- Clamps the hub of a strain wave generator to the end of its motor shaft in a robot joint.
- It must suit two joint sizes, with shafts of 11 and 9 mm.
- Datum: hub's front face, z = 0, the joint's output side negative.
- The shaft ends 0.3 mm behind that face and has an M3 thread in its centre.
- The hub's 4 mm keyway opens at the face and reaches 7.3 mm from the axis on the larger size. The key lies in a round-ended seat in the shaft, closed at both ends, so it can't creep out.
- Thrust on the hub: up to 141 N, either way. The shaft turns at up to 1,600 rpm.
- Screw heads on the slow output side begin at z = −10.
- Runs in grease.
- Eight a year.

The washer must press on the hub and never touch the shaft. The key's own seat holds it. A plain disc does both for the two shaft sizes, so there is only one piece to turn.

Its diameter is 16 mm. Less the 0.3 mm chamfer, the flat face reaches 7.7 mm from the axis, past the keyway's 7.3. On the 11 mm bore it bears on about 90 mm² before the keyway's share, so 141 N is under 2 MPa.

The thickness is 2.5 mm. An M3 countersunk head sinks in flush, with 0.8 mm of straight hole left under its cone. Nothing stands out beyond z = −2.5, which leaves over 7 mm to the output's screw heads. The cone also centres the disc, so it needs no spigot.

The shaft's 0.3 mm setback lets the screw draw the hub tight. Stainless bar is turned and countersunk in one chucking.

The model, in CadQuery:

```python
"""End washer."""

import cadquery as cq

END_WASHER = dict(d=16, t=2.5)
CLEAR = {2: 2.4, 2.5: 2.9, 3: 3.4, 4: 4.5, 5: 5.5, 6: 6.6, 8: 9}


def countersink(body, face, m):
    """Clearance holes for ISO 10642 heads."""
    top = 2.24 * m
    return body.faces(face).workplane(origin=(0, 0, 0)).cskHole(CLEAR[m], top, 90)


washer = (
    cq.Workplane("XY")
    .circle(END_WASHER["d"] / 2)
    .extrude(-END_WASHER["t"])
    .edges("%CIRCLE")
    .chamfer(0.3)
)
washer = countersink(washer, "<Z", 3)

result = washer
```
